People press a latch handle down while they turn it, and painted metal then scrapes painted metal. This part goes on the handle's underside and takes that rubbing. Heights are from the door's face, forward positive; distances are down from the handle's axis. The handle has a keel 11.2 wide with 3 mm corners, its underside 0.1 behind the face, and a 1.6 cross hole at 15 down and 2.7 high. Beside the keel lie the lever's two arms, 24 across in all, undersides 3.6 high; the lever swings up about a pin 9 down and 5.8 high, and its knuckles need an 8 mm circle clear. Folded, the part rests in a well 12.6 wide whose floor is 0.8 behind the face, between ledges 1.2 high. It should go on without tools. Outdoors, 20,000 a year.

The part must be softer than powder coat, tough enough to snap on and cheap to replace, so it is injection moulded in black PA6.

It is a U around the keel, 7.4 long and 0.7 thick, which just fills the space down to the well's floor and becomes the folded handle's rest. Two pips, 1.5 across and 0.5 high, snap into the keel's cross hole, so there is no screw or glue.

A wing reaches out behind each arm of the lever, to the full 24 width. The wings are 2 thick: 0.1 short of the lever and 0.3 clear of the ledges when folded. When the handle is pressed down as it turns, they or the back of the U are there to land before the metal does. A round hollow of 8 mm about the lever's pin leaves the knuckles free to swing. The mould parts across the pips, with a slight draft along the length.

The model, in CadQuery:

```python
"""Scratch guard.

X runs across, Y up from the handle's axis and Z into the door from its face, so the brief's heights and distances down are negative here.
"""

import cadquery as cq

DRAFT = 1
SMALL_R = 0.5
BREAK = 0.3
HEIGHT = 9
RUN = 0.1
CHANNEL_FLOOR = -1.2
LEVER_W = 24
LEVER_BACK = -3.6
LEVER_PIN_Y = -9
LEVER_PIN_Z = -5.8
KEEL_W = 11.2
KEEL_BACK = 0.1
KEEL_R = 3
GUARD_Y, GUARD_L, GUARD_T, WING_BACK = -15, 7.4, 0.7, CHANNEL_FLOOR - BREAK  # scratch guard on the keel
PIP_D, PIP_H, PIP_Z, KNUCKLE_ROOM = 1.5, 0.5, -2.7, 8  # its two pips, and its hollow round the lever's pin
WELL_FLOOR = KEEL_BACK + GUARD_T


def cross_hole(d, y, z):
    return cq.Workplane("YZ").center(y, z).circle(d / 2).extrude(LEVER_W, both=True)


def half_block(width, top, r, taper):
    """Half the guard's length of a rounded bar that hangs from top."""
    return (
        cq.Workplane("XZ", origin=(0, GUARD_Y, 0))
        .center(0, top - HEIGHT / 2)
        .rect(width - 2 * r, HEIGHT - 2 * r)
        .offset2D(r)
        .extrude(GUARD_L / 2, taper=taper)
    )


# Snaps over the keel, with a wing behind each arm of the lever's fork: a handle that is pressed in as it turns rides on it
front, pip = LEVER_BACK + RUN, KEEL_W / 2 - PIP_H
below = (
    cq.Workplane("XZ", origin=(0, GUARD_Y, 0))
    .center(0, front - HEIGHT / 2)
    .rect(2 * LEVER_W, HEIGHT)
    .extrude(GUARD_L / 2, taper=-DRAFT / 2)
)
guard = (
    half_block(KEEL_W + 2 * GUARD_T, WELL_FLOOR, KEEL_R + GUARD_T, DRAFT / 2)
    .union(half_block(LEVER_W, WING_BACK, SMALL_R, DRAFT / 2))
    .cut(half_block(KEEL_W, KEEL_BACK, KEEL_R, -DRAFT / 2))
    .cut(below)
    .mirror("XZ", (0, GUARD_Y, 0), union=True)
    .cut(cross_hole(KNUCKLE_ROOM, LEVER_PIN_Y, LEVER_PIN_Z))
)
for side in (-1, 1):
    guard = guard.union(
        cq.Workplane("YZ", origin=(side * pip, GUARD_Y, PIP_Z))
        .circle(PIP_D / 2)
        .extrude(side * (PIP_H + BREAK))
    )

result = guard
```
